Please design the moving stem of an ink valve. Distances run along its axis from the mouth of the seat.

- The seat is soft plastic: a 60° cone, 4.2 mm at the mouth, leading into a 2.4 mm bore. The stem leans 2° to the seat's axis.
- Guides of 3.1 mm bore stand at 141 to 149 and 264 to 269 mm.
- Rod seals for a 3 mm stem stand at 137 to 141 and 269 to 273 mm, with a keeper up to 276 mm.
- The air piston's underside is at 281.2 mm. It has an M3 thread 10 mm deep and a 2.4 mm lock nut below it. The piston's place on the stem sets the valve's lift.

A spring holds the valve shut with 80 N, and 129 N at worst. Air pulls with up to 224 N. Stroke is 6 mm. The inks are water-based and UV. 80 a year.

Ink and two rubber seals ask for a smooth stem that doesn't rust: 316 bright bar, turned at both ends, then ground centreless to 2.96 mm.

The lower end is a full ball. It touches the 60° cone on a 2.56 mm circle, just outside the 2.4 mm bore, and still seals if the stem sits slightly askew.

Such a thin stem could buckle. Between seat and lower guide 142 mm are free, and the pinned Euler load is π² × 193,000 × 3.77 / 142² = 356 N, 2.8 times the worst push.

The upper 10 mm carry an M3 thread: 6 mm go into the piston, and the rest takes the lock nut and the adjustment. The thread begins at 277 mm, above the keeper, so it never cuts a seal. The pull of 224 N gives about 50 MPa in its core. Overall length is 289.3 mm.

CAD program (build123d, mm):

```python
"""Needle. z runs up its axis from the middle of the ball end, which lies 0.68 mm below the mouth of the seat when the valve is shut."""

from math import acos, radians, sin, tan
from build123d import *

HEAD_H = 155
OUTLET_Y = 3
NEEDLE_D = 3
NEEDLE_PLAY = 0.04
NEEDLE_LEAN = 2
NEEDLE_THREAD = 10
NEEDLE_IN = 6
SEAT_MOUTH_D = 4.2
SEAT_ANGLE = 60
SEAT_Z = (-112, -109)
BALL_Z = SEAT_Z[1] - SEAT_MOUTH_D / 2 / tan(radians(SEAT_ANGLE / 2)) + (NEEDLE_D - NEEDLE_PLAY) / 2 / sin(radians(SEAT_ANGLE / 2))
ACTUATOR_FLOOR = 12
PISTON_Z = HEAD_H + ACTUATOR_FLOOR + 5
M3 = (3, 0.5)


def outline(plane, corners):
    """A sketch through corners (u, v) or (u, v, radius)."""
    runs = []
    for before, corner, after in zip([corners[-1], *corners], corners, [*corners[1:], corners[0]]):
        here, r = Vector(*corner[:2]), corner[2] if len(corner) > 2 else 0
        back, on = (Vector(*before[:2]) - here).normalized(), (Vector(*after[:2]) - here).normalized()
        half = acos(back.dot(on)) / 2
        runs.append((here + back * r / tan(half), here + (back + on).normalized() * (r / sin(half) - r), here + on * r / tan(half)) if r else (here,))
    with BuildSketch(plane) as sketch:
        with BuildLine():
            for run, following in zip(runs, [*runs[1:], runs[0]]):
                if len(run) == 3:
                    ThreePointArc(*run)
                if (following[0] - run[-1]).length > 1e-6:
                    Line(run[-1], following[0])
        make_face()
    return sketch.sketch


def turned(corners, mode=Mode.ADD):
    """Revolves corners (r, z) about z."""
    revolve(outline(Plane.XZ, corners), Axis.Z, mode=mode)


def on_needle(side, z, base=0):
    """The point at height z above base on the axis of a stem that leans toward side (-1 or 1); base counts from 109 mm above the mouth of the seat."""
    return Vector(0, side * (OUTLET_Y + (base + z - BALL_Z) * tan(radians(NEEDLE_LEAN))), z)


def needle_length():
    """From the middle of the ball end to the top."""
    return (on_needle(1, PISTON_Z) - on_needle(1, BALL_Z)).length + NEEDLE_IN


r, thread, end = (NEEDLE_D - NEEDLE_PLAY) / 2, M3[0] / 2, needle_length()
with BuildPart() as needle:
    turned([(0, -r), (r, -r, r), (r, end - NEEDLE_THREAD), (thread, end - NEEDLE_THREAD), (thread, end - 0.4), (thread - 0.4, end), (0, end)])

result = needle.part
```
